This closes the motor of a robot joint and holds the rotor's rear bearing. Datum: the rear face of the motor's carrier, z away from the motor.

- Carrier: 86 mm outside, 69.05 mm bore, with the stator ending at z −2. Three M3 threads on a 78 mm circle at 30, 150 and 270°.
- Bearing 6805 (25 × 37 × 7 mm, inner ring 28.8 mm outside): from z −1 to z 6. It fixes the rotor lengthwise, so it may not shift either way.
- Brake, 2 N m: bolted on behind with three M3 screws on a 56 mm circle at 0, 120 and 240°, reaching 6 mm in.
- Three pillars for a circuit board: M3 studs, 7.5 mm long, on the 78 mm circle at 60, 180 and 300°.

The outer face may lie up to 10 mm out. The rotor must run true to the stator. 600 a year.

Running true comes first. A spigot of 69 mm diameter and 1.5 mm length centres the plate in the carrier's own 69.05 mm stator bore, and stops 0.5 mm short of the stator. Bearing seat and spigot both face the motor, so one chucking can turn them true to each other.

The seat is 37.03 mm, which leaves a thin film for retaining compound. Bonding holds the bearing against movement both ways without a clip. A lip behind it, 2 mm thick with a 34 mm bore, stops the outer ring and stays clear of the inner one.

The plate is 8 mm thick, just enough for the pillars' 7.5 mm studs, and 86 mm across like the carrier. Three 3.4 mm holes take its own screws. Six M3 threads run through for pillars and brake. The brake loads each of its screws with only 2 / (3 × 0.028) = 24 N, so turned aluminium is strong enough.

The model, in FreeCAD:

```python
"""Large end plate. z points away from the motor, as in the brief, but the carrier's rear face lies at z 95 here."""

import math
import FreeCAD as App
import Part
from FreeCAD import Vector

LEAD = 0.5  # lead-in chamfer
EDGE = 0.3  # chamfers of the spigot's end

# motor
carrier_d = 86
stator_d = 69
carrier_end = 95
plate_t = 8
post = 3
post_pcd = 78

# brake, encoders and board
brake_pcd = 56
brake_screw = 3

BEARING = (37, 7)  # outside, width
POST_ANGLES = (60, 180, 300)
PLATE_ANGLES = (30, 150, 270)  # the end plate's screws
CLEAR = {3: 3.4}
DOWN = Vector(0, 0, -1)


def polar(r, a, z=0):
    return Vector(r * math.cos(math.radians(a)), r * math.sin(math.radians(a)), z)


def through_hole(at, d):
    """A through hole, down from a point on the top face."""
    return Part.makeCylinder(d / 2, plate_t + 4, at - DOWN, DOWN)


top = carrier_end + plate_t
rear = carrier_end - 1
spigot_end = carrier_end - 1.5


def end_plate_section():
    """The rear bearing is bonded in it, and locates the rotor."""
    seat, spigot, rim = (BEARING[0] + 0.03) / 2, stator_d / 2, carrier_d / 2
    return [
        (seat - 1.5, top),
        (seat - 1.5, rear + BEARING[1]),
        (seat, rear + BEARING[1]),
        (seat, spigot_end + EDGE),
        (seat + EDGE, spigot_end),
        (spigot - EDGE, spigot_end),
        (spigot, spigot_end + EDGE),
        (spigot, carrier_end),
        (rim, carrier_end),
        (rim, top - LEAD),
        (rim - LEAD, top),
    ]


def end_plate_holes():
    holes = [through_hole(polar(post_pcd / 2, a, top), CLEAR[post]) for a in PLATE_ANGLES]
    holes += [through_hole(polar(post_pcd / 2, a, top), post) for a in POST_ANGLES]
    return holes + [through_hole(polar(brake_pcd / 2, a + 60, top), brake_screw) for a in POST_ANGLES]


points = [Vector(r, 0, z) for r, z in end_plate_section()]
section = Part.Face(Part.makePolygon(points + points[:1]))
plate = section.revolve(Vector(0, 0, 0), Vector(0, 0, 1), 360)
plate = plate.cut(end_plate_holes())

result = plate
Part.show(result)
```
